The lift of a 1000 kg robot is worked by a crank that turns at up to 12 rpm. We need the pin that joins the crank to its connecting rod. The pin's axis is 31 mm from the crank's centre, where the crank has 38 mm of solid steel behind its face and can't be drilled through. The rod is 15.9 mm thick, runs with its middle 9 mm in front of that face, and has a dry composite bush of 20 mm bore, 15 mm wide. It pushes and pulls with 11 kN. The rod must come off for repair. 500 pins a year.

The rod overhangs, so the pin is a cantilever: 11 kN × 9 mm = 99 N m, or 126 MPa on a diameter of 20. I turn it from 42CrMo4. The bush sees 11 kN / (20 × 15) = 37 MPa and wants a hard, smooth partner, so the journal is induction hardened and ground to 19.96.

The other end is ground to 20.04 and pressed into a blind hole. It sits 30 deep. A hole of 31 plus the drill's point takes about 37 of the 38 mm, so it can't go deeper. A 2 mm taper leads it in.

Between the two, a collar 25 across and 1 thick stops the pin at the crank's face and keeps the rod from rubbing there. The journal is 16.2 long for the 15.9 rod. A circlip groove follows, so the rod comes off and the pin stays.

CAD program (build123d, mm):

```python
"""Crank pin."""

from build123d import *

RUN = 0.04
PIN_D = 20
PIN_GROOVE = (19, 1.3, 3.8)


def outline(points, r=0, plane=Plane.XY, grow=0):
    """A polygon with rounded corners; a third number in a point is that corner's own radius."""
    turn = sum(a[0] * b[1] - b[0] * a[1] for a, b in zip(points, [*points[1:], points[0]]))
    with BuildSketch(mode=Mode.PRIVATE) as sketch:
        Polygon(*[p[:2] for p in (points if turn > 0 else points[::-1])], align=None)
        for p in points:
            if radius := p[2] if len(p) > 2 else r:
                fillet(sketch.vertices().sort_by_distance((*p[:2], 0))[0], radius)
        if grow:
            offset(amount=grow)
    return plane * sketch.sketch


def half_section(points):
    """The (radius, z) section of a turned piece, to revolve about z."""
    return outline(points, plane=Plane.XZ)


def pin_tip(z):
    """A pin's end beyond z, with its DIN 471 groove."""
    r, floor, width, end = (PIN_D - RUN) / 2, PIN_GROOVE[0] / 2, PIN_GROOVE[1], z + PIN_GROOVE[2]
    return [(r, z), (floor, z), (floor, z + width), (r, z + width), (r, end - 0.6), (r - 0.6, end), (0, end)]


CRANK_PIN_SEAT, CRANK_PIN_FREE, TIGHT = 30, 17.2, 0.04
CRANK_PIN_SECTION = [(0, -CRANK_PIN_SEAT), (PIN_D / 2 - 0.6, -CRANK_PIN_SEAT), ((PIN_D + TIGHT) / 2, 2 - CRANK_PIN_SEAT), ((PIN_D + TIGHT) / 2, 0), (12.5, 0), (12.5, 1),
                     ((PIN_D - RUN) / 2, 1), *pin_tip(CRANK_PIN_FREE)]
points = CRANK_PIN_SECTION

with BuildPart() as part:
    revolve(half_section(points), Axis.Z)

result = part.part
```
